- Bottom of a driverless carrier's base, 32 mm above a dry warehouse floor; 150 a year.
- Datum: vehicle centre, x forward, y left, mm.
- Welded on top: cross walls at x ±262–267, which stand on it at y ±165–210 and are open between; pivot lugs at x 172–228, y ±202–210; battery tray at x −261 to −105, y ±256, with 23 kg.
- End walls, with inner faces at x ±455, are welded to its ends.
- Two strap feet, 40 x 5, stand in it at x −191, y ±260–265.
- Drive units rise in from below: motors x ±40, y ±27–216; arms x −68 to 397, y ±215–243; wheels x ±100, y ±265–315.
- Castors swivel within radius 87 at (±355, ±235); the rear pair also shifts up to 5 mm sideways.
- M5 threads: (398, ±76), (76, 31), (76, −70), (−113, ±120), (63, ±120).
- M4 threads: (−295, 10), (−295, −134), (−268, 80), (−342, 80), (±27, 0), and x −344 and −408 at y 66, 12, −60.

The plate has to tie walls, lugs and battery together, yet leave room for six wheels. I cut it from 5 mm S235 by laser. That welds easily and is thick enough to tap M5 and M4 directly, so no nuts are needed underneath.

The outline follows the neighbours. It is 550 wide under the battery, 420 where the front lugs stand and 286 at the ends, between the castors. The rear castors need more room, so arcs of radius 98 cut into those edges.

Two wells, 162 long, let the drive units in. Between them stays a bridge 44 wide, 5 mm clear of each motor. It also carries the unit at the centre.

Windows of 110 x 440 under the battery tray and 130 x 270 further forward save 3.3 kg. The tray still rests on a 22 mm ledge along each long side. The strap slots are 41 x 5.6, so the feet drop in after coating. Threads are drilled and tapped in a jig.

The part in CadQuery (millimetres):

```python
"""Floor plate. The drive units come up through its two wells, and its edges are cut back where the rear casters swivel and rock."""

import math
import cadquery as cq

FLOOR_T = 5
FLOOR_END_Y = 143
FLOOR_REAR_Y = 275
FLOOR_BRIDGE = 44
WHEEL_WELL, BELLY_SCREW_Y, BELLY_LAP = (-106, 56), 120, 14
BULKHEAD_X = 262
TOP_RAIL, FRAME_Y = (50, 50, 3), 235  # the drive units' arms and the casters stand at y ±235, under two rails of 50 x 50 x 3 tube higher up in the base
NOSE_X = 460
NOSE_T = 5
INSIDE_Y, OUTSIDE_Y = FRAME_Y - TOP_RAIL[0] / 2, FRAME_Y + TOP_RAIL[0] / 2
CASTER = (355, FRAME_Y)
SWIVEL_ROOM = 196
BATTERY_X = -183
STRAP = (90, 5)
STRAP_X = -191
STRAP_FOOT = 40
PLATE_X = 159
PLATE_SCREWS = [(398, 76), (398, -76)]
PLATE_STUDS = [(76, 31), (76, -70)]
EAR = 7
CASES = {
    "Servo drive": (140, 45, 110, (-55, -33, -11, 11, 33, 55)),
    "Power block": (110, 34, 40, (-45, -27, -9, 9, 27, 45)),
    "Minus bar": (60, 20, 25, (-21, -7, 7, 21)),
    "Contactor": (50, 46, 70, (-16, 0, 16)),
    "Converter": (130, 60, 40, (-45, 45)),
    "Vehicle controller": (136, 100, 55, (-56, -40, -24, -8, 8, 24, 40, 56)),
    "Safety controller": (120, 45, 110, (-48, -32, -16, 0, 16, 32, 48)),
    "Radio": (90, 30, 70, (-25, 25)),
    "Gyro": (40, 34, 14, (0,)),
    "Sensor hub": (130, 30, 22, (-54, -36, -18, 0, 18, 36, 54)),
    "Safety gateway": (150, 30, 22, (-64, -48, -32, -16, 0, 16, 32, 48, 64)),
    "Rail controller": (84, 44, 22, (-35, -21, -7, 7, 21, 35)),
}
ON_FLOOR = [("Converter", -295, -62, 90), ("Minus bar", -305, 80, 90), ("Contactor", -376, 66, 0), ("Contactor", -376, 12, 0), ("Contactor", -376, -60, 0), ("Gyro", 0, 0, 0)]


def circle_of(pcd, count, start=45, x=0, y=0):
    return [(x + pcd / 2 * math.cos(a), y + pcd / 2 * math.sin(a)) for a in (math.radians(start + k * 360 / count) for k in range(count))]


def block(x0, x1, y0, y1, z0, z1):
    return cq.Workplane("XY").box(x1 - x0, y1 - y0, z1 - z0, centered=False).translate((x0, y0, z0))


def slab(length, width, radius, points):
    """A rectangular window with round corners."""
    return cq.Workplane("XY").pushPoints(points).rect(length, width).extrude(FLOOR_T).edges("|Z").fillet(radius)


def ear_holes(units, x0=0):
    """Where the screws of cased units go."""
    return [(x - x0 + u, y + v) for name, x, y, turn in units for u, v in circle_of(CASES[name][0] + 2 * EAR, 2, turn)]


BELLY_POINTS = [(x, side * BELLY_SCREW_Y) for x in (WHEEL_WELL[0] - BELLY_LAP / 2, WHEEL_WELL[1] + BELLY_LAP / 2) for side in (1, -1)]

(rear, front), end = WHEEL_WELL, BULKHEAD_X + FLOOR_T
floor = (
    cq.Workplane("XY")
    .rect(2 * (NOSE_X - NOSE_T), 2 * FLOOR_END_Y)
    .extrude(FLOOR_T)
    .pushPoints([(-CASTER[0], side * CASTER[1]) for side in (1, -1)])
    .circle(SWIVEL_ROOM / 2)
    .cutBlind(FLOOR_T)
    .union(block(front, end, -INSIDE_Y, INSIDE_Y, 0, FLOOR_T))
    .union(block(-end, rear, -FLOOR_REAR_Y, FLOOR_REAR_Y, 0, FLOOR_T))
    .cut(slab(front - rear, 2 * FLOOR_REAR_Y - FLOOR_BRIDGE, 12, [((front + rear) / 2, side * FLOOR_REAR_Y) for side in (1, -1)]))
    .cut(slab(110, 440, 15, [(BATTERY_X, 0)]))
    .cut(slab(130, 270, 15, [(PLATE_X, 0)]))
    .pushPoints([(STRAP_X, side * (OUTSIDE_Y + STRAP[1] / 2)) for side in (1, -1)])
    .rect(STRAP_FOOT + 1, STRAP[1] + 0.6)
    .cutBlind(FLOOR_T)
    .pushPoints(PLATE_SCREWS + PLATE_STUDS + BELLY_POINTS)
    .circle(5 / 2)
    .cutBlind(FLOOR_T)
    .pushPoints(ear_holes(ON_FLOOR))
    .circle(4 / 2)
    .cutBlind(FLOOR_T)
)

result = floor
```
